This bracket holds one fastener of a drone's battery lid, which is opened many times a day.

Datum: on the deck, midway between two M5 screws that lie at y ±12; x points outward to the lid. A foam seal, 3 mm high when free, covers the deck from x 9 outward. The lid's wall leans inward 3° toward the top. The rubber grommet on its inside ends in a plane through x 11.5, z 11, and should bear on the bracket there.

The fastener is a quarter-turn receptacle, pressed in from behind, square to that plane. Its knurl is 8 mm across and 6 mm long, its rear flange 11 mm across. A crew member tugging at one edge of the lid puts about 100 N upward on it. Rain can reach it while the lid is off. Make 1,600 a year.

Every feature except the holes runs straight along y, so one extruded section in 6061-T6, sawn into 36 mm lengths, gives the whole shape. The holes are drilled and reamed in a jig.

The section is an angle. Its upright is 6 mm thick to match the knurl, leans 3° to lie flat on the grommet, and stands 18 mm high. The reamed 8 mm hole goes through it at z 11, which keeps the rear flange 1.1 mm above the foot.

At the seal the section is undercut: up to z 3.3 it stops at x 8.7, 0.3 mm short of the foam, and only above that does it reach out to the lid. The foam can therefore close evenly.

The foot is 4 mm thick. The 100 N pull gives 1.15 N m; across the 25 mm left beside the screw holes that is 17 MPa.

The part in OpenSCAD (millimetres):

```openscad
// Dome block.

$fn = 96;

CLEAR_5 = 5.5;
PLATE = 2.66;
BEAM_W = 30;
BEAM_H = 60;
BEAM_Z0 = 737;
BEAM_Z1 = BEAM_Z0 + BEAM_H;
DECK = BEAM_Z1 + PLATE;
FRAME_X = 220;
SIDE_X = FRAME_X - BEAM_W / 2;
BLOCK_PITCH = 24;
DOME_WALL = 1.7;
SEAL_W = 6;
SEAL_T = 3;
DOME_DRAFT = 3;
DOME_SCREW_Z = DECK + 11;
BLOCK_L = 36;
BLOCK_H = 18;
BLOCK_T = 6;
BLOCK_FOOT = [6, 4];  // the foot: how far it runs in from its screws, and its thickness
STUD_HOLE = 8;
STUD_RIM = 1.2;
eps = 0.01;

function skirt_x(z, inset = 0) =
    FRAME_X - (z - DECK) * tan(DOME_DRAFT) - inset / cos(DOME_DRAFT);

function face(z, inset = 0) =
    [skirt_x(DECK + z, DOME_WALL + STUD_RIM + inset) - SIDE_X, z];

// (x, z) from the screws that hold the block down. Its face bears on the dome's grommet, and it stands clear of the seal.
module block_section() {
    back = BLOCK_FOOT[0];
    thick = BLOCK_FOOT[1];
    toe = FRAME_X - SEAL_W - 0.3 - SIDE_X;
    polygon([
        [-back, 0],
        [toe, 0],
        [toe, SEAL_T + 0.3],
        face(SEAL_T + 0.3),
        face(BLOCK_H),
        face(BLOCK_H, BLOCK_T),
        face(thick, BLOCK_T),
        [-back, thick]
    ]);
}

// A hole through a wall of the given depth, from z = 0 up.
module bore(d, depth) {
    translate([0, 0, -eps])
        cylinder(d = d, h = depth + 2 * eps);
}

BLOCK_FACE = [skirt_x(DOME_SCREW_Z, DOME_WALL + STUD_RIM) - SIDE_X, 0, DOME_SCREW_Z - DECK];

module block() {
    difference() {
        rotate([90, 0, 0])
            linear_extrude(height = BLOCK_L, center = true)
                block_section();

        for (s = [-1, 1])
            translate([0, s * BLOCK_PITCH / 2, 0])
                bore(CLEAR_5, BLOCK_FOOT[1]);

        // the stud hole, square to the drafted face
        translate(BLOCK_FACE)
            rotate([0, -90 - DOME_DRAFT, 0])
                bore(STUD_HOLE, BLOCK_T);
    }
}

block();
```
